A hand grip on a lifting tool is set through a ball joint. This part is the ball, with the neck that carries the grip's bar.

- Seat: two spherical halves of 32 mm diameter, tightened on the ball.
- The neck moves in a slot 22 mm wide, cut in the outer half.
- Grip bar: 22 mm aluminium, its end face 36 mm from the ball's centre, with an M12 thread 25 mm deep. The bar must seat squarely.
- Hand load: 200 N in any direction, 165 mm from the ball's centre.
- 20 a year, for indoor use.

The weakest place is where the M12 thread meets the neck. There the hand load acts 129 mm away and makes 26 N m. The relief groove is 9.4 mm across, with a section modulus of 81 mm³, so the stress reaches about 320 MPa if the bar's seat takes no share. Mild steel bar of this size would yield at 225 MPa; 42CrMo4 carries it.

The relief is 4 mm wide and lets the neck's shoulder seat flat on the bar. The thread ends 22 mm from the shoulder, 3 mm short of the bar's thread depth.

An 18 mm neck leaves 2 mm on each side in the slot and sees under 60 MPa at the ball. The piece is turned in two holdings: thread and half the ball first, then the other half from the neck. A 12 mm flat remains at the heel.

The model, in build123d:

```python
"""Ball stud."""

from math import sqrt
from build123d import *

BALL_D = 32
BALL_FLAT = 12
NECK_D, NECK_L, STUD_THREAD, STUD_RELIEF_D, STUD_RELIEF_L = 18, 36, 22, 9.4, 4


def half_section(points):
    """The half section (r, z) of a turned piece."""
    with BuildSketch(Plane.XZ) as section:
        Polygon(*points, align=None)
    return section.sketch


def groove(spec, open_at):
    diameter, start, end = spec
    return half_section([(diameter / 2, start), (open_at / 2, start), (open_at / 2, end), (diameter / 2, end)])


STUD_HEEL, STUD_NECK, STUD_END = -sqrt(BALL_D**2 - BALL_FLAT**2) / 2, sqrt(BALL_D**2 - NECK_D**2) / 2, NECK_L + STUD_THREAD

with BuildPart() as stud:
    with BuildSketch(Plane.XZ):
        with BuildLine():
            ThreePointArc((BALL_FLAT / 2, STUD_HEEL), (BALL_D / 2, 0), (NECK_D / 2, STUD_NECK))
            Polyline((NECK_D / 2, STUD_NECK), (NECK_D / 2, NECK_L), (6, NECK_L), (6, STUD_END - 1), (5, STUD_END), (0, STUD_END),
                     (0, STUD_HEEL), (BALL_FLAT / 2, STUD_HEEL))
        make_face()
    revolve()
    revolve(groove((STUD_RELIEF_D, NECK_L, NECK_L + STUD_RELIEF_L), NECK_D), mode=Mode.SUBTRACT)

result = stud.part
```
